- Keeps rain and road spray out of a robot's electronics, between its flat metal deck and a removable plastic hood.
- Datum: x from the centreline, y rearward from the wheel axle.
- Hood wall at the deck: corners at (±82, -644), (±133, -530), (±133, 100) and (±90, 184). The wall is 2.1 mm thick inward; a flange runs 14 mm outward.
- Sixteen sleeves, 6 mm across, hold the flange 2 mm above the deck: at x = ±140 for y = -520 to 80, every 120 mm; at (±55, 191) and (±55, -651).
- Deck: x = ±163, y = -662 to 208. Its openings reach x = ±122.
- Sun, and air of up to 40 °C. The hood comes off for service.
- 40 a year.

The flange is a thin formed plastic, so the seal has to close under light pressure and follow small waves. Soft closed-cell EPDM foam does that, takes up no water and stands sun.

I choose 3 mm sheet. The sleeves set the gap at 2 mm, so the foam is always squeezed by a third, however hard the screws are tightened.

The ring is 16 mm wide: the flange's 14 plus 2 under the hood's wall, where the hood is stiffest. At the long sides it stays 9 mm clear of the deck's openings. Sixteen 6 mm holes fit round the sleeves and leave about 6 mm of unbroken foam inside them, so water at a screw can't creep inward over the deck.

It is cut in one piece, without joints that could leak, and stuck to the deck so that it stays put when the hood is lifted.

CAD program (build123d, mm):

```python
"""Hood gasket."""

from build123d import *

LEFT, RIGHT = SIDES = (-1, 1)
HORN_Y = -662
HOOD_FLANGE = 14
SEAL_T = 3
SEAL_W = 16
HOOD_SCREW_AT = 7
SLEEVE_D = 6
HOOD_X, HOOD_FRONT_X, HOOD_FRONT = 133, 82, HORN_Y + 18
HOOD_CORNER_Y, HOOD_TAIL_Y, HOOD_REAR_X, HOOD_REAR = -530, 100, 90, 184
HOOD_SCREWS = [(s * (HOOD_X + HOOD_SCREW_AT), y) for s in SIDES for y in range(-520, 81, 120)]
HOOD_SCREWS_REAR = [(s * 55, HOOD_REAR + HOOD_SCREW_AT) for s in SIDES]
HOOD_SCREWS_FRONT = [(s * 55, HOOD_FRONT - HOOD_SCREW_AT) for s in SIDES]
ALL_HOOD_SCREWS = HOOD_SCREWS + HOOD_SCREWS_REAR + HOOD_SCREWS_FRONT


def circles(*groups):
    """A sketch of holes, from groups (diameter, centres)."""
    with BuildSketch() as holes:
        for d, centres in groups:
            with Locations(*centres):
                Circle(d / 2)
    return holes.sketch


HOOD_PLAN = [(HOOD_FRONT_X, HOOD_FRONT), (HOOD_X, HOOD_CORNER_Y), (HOOD_X, HOOD_TAIL_Y), (HOOD_REAR_X, HOOD_REAR)]


def hood_outline(beyond):
    with BuildSketch() as outline:
        Polygon(*HOOD_PLAN, *[(-x, y) for x, y in HOOD_PLAN[::-1]], align=None)
        offset(amount=beyond)
    return outline.sketch


with BuildPart() as gasket:
    extrude(hood_outline(HOOD_FLANGE), SEAL_T)
    extrude(hood_outline(HOOD_FLANGE - SEAL_W), SEAL_T, mode=Mode.SUBTRACT)
    extrude(circles((SLEEVE_D, ALL_HOOD_SCREWS)), SEAL_T, mode=Mode.SUBTRACT)  # round the sleeves that set its squeeze

result = gasket.part
```
